Each folding arm of a small quadcopter needs a spring that clicks it fast at both ends of its swing. Put the datum on the hinge axis, with x toward the spring: the arm's eye has a radius of 4.6 mm and two notches 0.6 mm deep, each with a 0.4 mm wide floor and flanks of 40° toward +y and 65° toward −y. A fixed peg 3.4 mm thick and 6 mm high stands at x 6.7, y −12.7 mm, and a fixed abutment faces the eye at x 9.8 mm, from y −3.9 to −6.1 mm. There is 6.3 mm of height, and assembly is from above. The arm should let go at about 0.1 N m and never at the rotor's 8 mN m. Two of the four hinges are mirror images, and 400,000 springs are needed a year.

A hairpin suits this narrow room: its bend sits on the peg, one leg carries the nose and the other leans on the abutment. Acetal springs back well and slides on the eye without grease, and moulding gives the nose its exact flanks.

The legs taper from 2.2 mm at the root to 1.35 mm, which spreads the bending along them. The nose is made 0.38 mm too long for the notch, so the arm sits without rattle. I estimate 14 N/mm; the 0.6 mm climb out of the notch then adds 8.4 N. With the 65° flank the arm should let go at about 0.11 N m, or 66 mN m without friction. Both need a test.

The spring is 6 mm high and the same from both faces. Turned over, it fits the mirrored hinges, so one mould serves all four. Nose and bore have lead-ins at both ends for pushing it on from above.

The part in CadQuery (millimetres):

```python
"""Detent. A hairpin, about the hinge's axis. Its nose is drawn free, as far into the eye as it is preloaded; nose and bore have lead-ins at both ends."""

import math
import cadquery as cq

LEAD_IN = 0.3
PIN_PLAY = 0.16
DETENT_H = 6
DETENT_LEAD = 0.7
NOTCH_DEPTH, OPEN_FLANK, FOLDED_FLANK, NOSE_LAND, PRELOAD = 0.6, 65, 40, 0.4, 0.38
DETENT_PEG, DETENT_PEG_D, DETENT_R = (6.7, -12.7), 3.4, 3.05      # x from the hinge through the detent's nose
LEAF_X, LEAF_T, ROOT_T, HEEL = 4.8, 1.35, 2.2, (9.8, -4.9)
ARM_HALF = 4.6


def tan(degrees):
    return math.tan(math.radians(degrees))


def vee(tip, out):
    """The flanks of the detent's nose, or of its notch, from the land at x = tip to x = out."""
    land = NOSE_LAND / 2
    return [(out, land + (out - tip) / tan(FOLDED_FLANK)), (tip, land), (tip, -land), (out, -land - (out - tip) / tan(OPEN_FLANK))]


(x, y), (heel_x, heel_y), tip = DETENT_PEG, HEEL, ARM_HALF - NOTCH_DEPTH - PRELOAD
inner, outer, half = x - DETENT_R, x + DETENT_R, DETENT_H / 2
base = cq.Workplane("XY", origin=(0, 0, -half))

leaf = base.polyline([
    (inner, y), (inner + ROOT_T, y), (inner + ROOT_T + 0.1, y + 4), (LEAF_X + LEAF_T, -1),
    (LEAF_X + LEAF_T - 0.15, 0.3), (LEAF_X, 1.4), vee(tip, tip + 1)[0], *vee(tip, LEAF_X)[1:],
]).close().extrude(DETENT_H)
heel = base.polyline([
    (outer, y), (heel_x - 0.35, heel_y - 0.9), (heel_x, heel_y - 0.3), (heel_x, heel_y + 0.3),
    (heel_x - 0.4, heel_y + 0.7), (heel_x - 0.4 - LEAF_T, heel_y + 0.7), (outer - ROOT_T, y + 4), (outer - ROOT_T, y),
]).close().extrude(DETENT_H)

detent = base.moveTo(x, y).circle(DETENT_R).extrude(DETENT_H).union(leaf).union(heel)

# the crotch between the legs, then the nose
crotch = cq.selectors.BoxSelector((x - 1, y + DETENT_R - 0.35, -1), (x + 1, y + DETENT_R + 0.15, 1))
detent = detent.edges("|Z").edges(crotch).fillet(0.72)
detent = detent.edges("|Z").edges("<X").fillet(0.25)

# the nose's lead-ins
for way in (-1, 1):
    detent = detent.cut(
        cq.Workplane("XZ", origin=(0, 2, 0))
        .polyline([
            (tip - 0.1, way * (half - DETENT_LEAD - 0.1)),
            (tip + DETENT_LEAD + 0.1, way * (half + 0.1)),
            (tip - 0.1, way * (half + 0.1)),
        ])
        .close()
        .extrude(4)
    )

# the bore, with its lead-ins
bore = cq.selectors.BoxSelector((x - 2, y - 2, -half - 1), (x + 2, y + 2, half + 1), boundingbox=True)
detent = (
    detent.faces(">Z").workplane(origin=(x, y, half)).hole(DETENT_PEG_D + PIN_PLAY)
    .edges("%CIRCLE").edges(bore).chamfer(LEAD_IN - PIN_PLAY / 2)
)

result = detent
```
